- Ends a drone's drop rod: liquid goes to the spray tip, trapped air to a hand-opened bleed.
- Datum: rod's end, z up, x outward along the arm.
- Rod: 21 mm outside, bore 17.1 mm at its end; key groove 2.5 mm wide, running 4 mm up from the end, on +y.
- Feed tube: 6.35 mm, ending at z = -12.
- Spray cap: quarter-turn, over a 17.6 mm nose; face at z = -54. Two 4 mm round lugs along x, 22.4 mm across, 6.3 mm above the face. Gasket 17 x 10.2 mm.
- Strainer: 10 mm across, reaching 20.3 mm up inside.
- Bleed knob: M12 x 1.5, on +x at z = -24; its 9.4 mm rubber disc seats 9 mm from the axis. Knob grip starts at x = 29.
- 3 bar, 0.39 L/min, spray chemicals, knocks.
- 40,000 a year.

Air trapped above the tip would keep pushing liquid out after the pump stops. The strainer's chamber therefore ends just above the bleed, and a 3 mm passage near its top leads to the disc's seat. When the knob is opened, air passes the disc and leaves by a 2 mm vent that points down and sideways.

A spigot 17 mm across reaches 16 mm into the rod for glue, and a key sets the aim. The feed tube sits in an 8 mm deep socket, with a funnel above it to guide it in blind.

At 3 bar the cap is pushed off with at most 0.3 x 227 = 68 N, over the gasket's full 17 mm. The two solid lugs share this. The nose keeps 2.6 mm of wall just above its chamfered face.

PA6-GF30 gives the lugs strength. The mould parts along the body's axes, with a slide for each bore. The M12 thread is tapped and the vent drilled afterwards, because neither draws from the mould.

The part in FreeCAD (millimetres):

```python
"""Nozzle body."""

import math
import FreeCAD as App
import Part
from FreeCAD import Vector

CORE_DRAFT = math.tan(math.radians(0.6))
ROD_D = 21
ROD_END = -210
ROD_KEY = 2.4
FEED_D = 6.35
FEED_END = ROD_END - 12
ROD_INLET_Z = -98
VALVE_Z = -24
VALVE_D = 18
VALVE_SEAT = 9
VALVE_FACE = 25
VALVE_THREAD = 12
VALVE_TAP = 11
NOSE_D = 17.6
BAYONET_D = 4
BAYONET_REACH = 11.2
BAYONET_Z = 6.3
NOZZLE_FACE = -54
BLEED_X, BLEED_D = 12.5, 2  # the air's way out, past the opened disc


def boss(profile, origin=Vector(0, 0, 0), way=Vector(0, 0, 1)):
    """Revolves a profile of (radius, height) that is closed to the axis."""
    points = [(0, profile[0][1]), *profile, (0, profile[-1][1])]
    wire = Part.makePolygon([Vector(r, 0, z) for r, z in points + points[:1]])
    solid = Part.Face(wire).revolve(Vector(0, 0, 0), Vector(0, 0, 1), 360)
    solid.Placement = App.Placement(origin, App.Rotation(Vector(0, 0, 1), way))
    return solid


def straight(d, start, end):
    return [(d / 2, start), (d / 2, end)]


def flared(d, start, end, slope=CORE_DRAFT):
    """A profile that is d across at its start and widens toward its end."""
    return [(d / 2, start), (d / 2 + abs(end - start) * slope, end)]


ROD_LOWER_BORE = flared(14.8, ROD_INLET_Z - 1.2, ROD_END)


def rod_key(start, end, height=1):
    """A key on the rod's left side."""
    return Part.makeBox(ROD_KEY, height + 2.1, end - start, Vector(-ROD_KEY / 2, ROD_D / 2 - 2.1, start))


VALVE_ORIGIN = Vector(0, 0, VALVE_Z)
VALVE_WAY = Vector(1, 0, 0)
NOZZLE_BORE = flared(11.6, VALVE_Z + 5, NOZZLE_FACE)  # the bleed opens at the top of this chamber
NOZZLE_INLET = [*flared(5.3, VALVE_Z + 5, FEED_END - ROD_END), *flared(FEED_D + 0.05, FEED_END - ROD_END, -4), *flared(12.6, 3, 16)]
VALVE_BORE = [*straight(3, 4, VALVE_SEAT), *flared(10.2, VALVE_SEAT, VALVE_FACE)]
tapped = True

seat = ROD_LOWER_BORE[-1][0] - 0.05
body = boss([(NOSE_D / 2 - 0.5, NOZZLE_FACE), *straight(NOSE_D, NOZZLE_FACE + 0.5, NOZZLE_FACE + 14), *straight(ROD_D - 1, NOZZLE_FACE + 15, VALVE_Z + 6), *straight(14, -14.5, -5),
             *straight(ROD_D, -2, 0), (seat, 0), (seat - 16 * CORE_DRAFT, 16)])
body = body.fuse(rod_key(0, 3.5, -0.1))
body = body.fuse(Part.makeCylinder(BAYONET_D / 2, 2 * BAYONET_REACH, Vector(-BAYONET_REACH, 0, NOZZLE_FACE + BAYONET_Z), Vector(1, 0, 0)))
body = body.fuse(Part.makeCylinder(VALVE_D / 2, VALVE_FACE, VALVE_ORIGIN, VALVE_WAY)).removeSplitter()
body = body.cut(boss(NOZZLE_BORE))
body = body.cut(boss(NOZZLE_INLET))
body = body.cut(boss(VALVE_BORE, VALVE_ORIGIN, VALVE_WAY))
if tapped:
    body = body.cut(Part.makeCylinder(VALVE_THREAD / 2, VALVE_TAP, Vector(VALVE_FACE - VALVE_TAP, 0, VALVE_Z), VALVE_WAY))
    body = body.cut(Part.makeCylinder(BLEED_D / 2, VALVE_D / 2 + 1, Vector(BLEED_X, 0, VALVE_Z), Vector(0, 1, -1)))

result = body.removeSplitter()
Part.show(result)
```
